A mower's recovery hook sits in a bracket with two upright cheeks. This part joins the cheeks to the machine.

- Datum: the inner of two M10 bolts, which stand 68 mm apart in a line pointing outboard. They pass a 2 mm fender and a frame arm 50 mm wide.
- The cheeks are 20 mm thick and stand across the direction of travel, their outer faces 84 mm before and behind the bolt line.
- The front cheek's foot reaches from 50 to 90 mm outboard, the rear one's from 20 mm inboard to 40 mm outboard.
- The hook takes 3 kN outboard, 92 mm above the feet.
- A cover 45 mm inboard lifts straight up. The fender ends 132 mm outboard.
- The bracket must come off with spanners. We need 300 a year, for outdoor use.

The pull tries to tip the bracket outward: 3,000 × 92 = 276 Nm. The feet's centres are 60 mm apart across the mower, so at worst one lifts and the other presses with 4.6 kN.

The lifting foot's inner face is 64 mm from the bolt line, which bends the plate with 294 Nm. I take S235, 10 mm thick. Across the two bolt holes, 95 mm of its 117 mm remain, with a section modulus of 1,583 mm³. That gives 186 MPa against a yield of 235 MPa. It is a cautious sum, since the cheeks also resist tipping by themselves, but the bracket should be proof-pulled.

The outline is 168 × 117 mm, just enough to hold both feet. It stays 23 mm clear of the cover. Two 11 mm holes take the bolts. The plate is laser-cut with 3 mm corners and needs no machining. The cheeks are welded to it, and the bracket is then painted, since bare S235 would rust outdoors.

The part in OpenSCAD (millimetres):

```openscad
// Tow base. The origin is the mower's, not the inner bolt, which stands at X 456, Y 480.
// X points to the front cheek, Y outboard, and z = 0 is the underside.

$fn = 96;

LEVER_T = 10;
CLEAR_10 = 11;  // ISO 273 clearance hole
TOW_X = [372, 540];
TOW_Y = [458, 575];
TOW_BOLT_Y = [480, 548];
ARM_X = [-480, -60, 456];
CORNER_R = 3;
eps = 0.01;

// Round holes through the wall that lies within depth of the XY plane.
module holes(points, d, depth = 4) {
    for (p = points)
        translate([p[0], p[1], -depth - eps])
            cylinder(d = d, h = 2 * (depth + eps));
}

module tow_base() {
    difference() {
        linear_extrude(LEVER_T)
            translate([TOW_X[0], TOW_Y[0]])
                offset(r = CORNER_R) offset(delta = -CORNER_R)
                    square([TOW_X[1] - TOW_X[0], TOW_Y[1] - TOW_Y[0]]);
        holes([for (y = TOW_BOLT_Y) [ARM_X[2], y]], CLEAR_10, LEVER_T);
    }
}

tow_base();
```
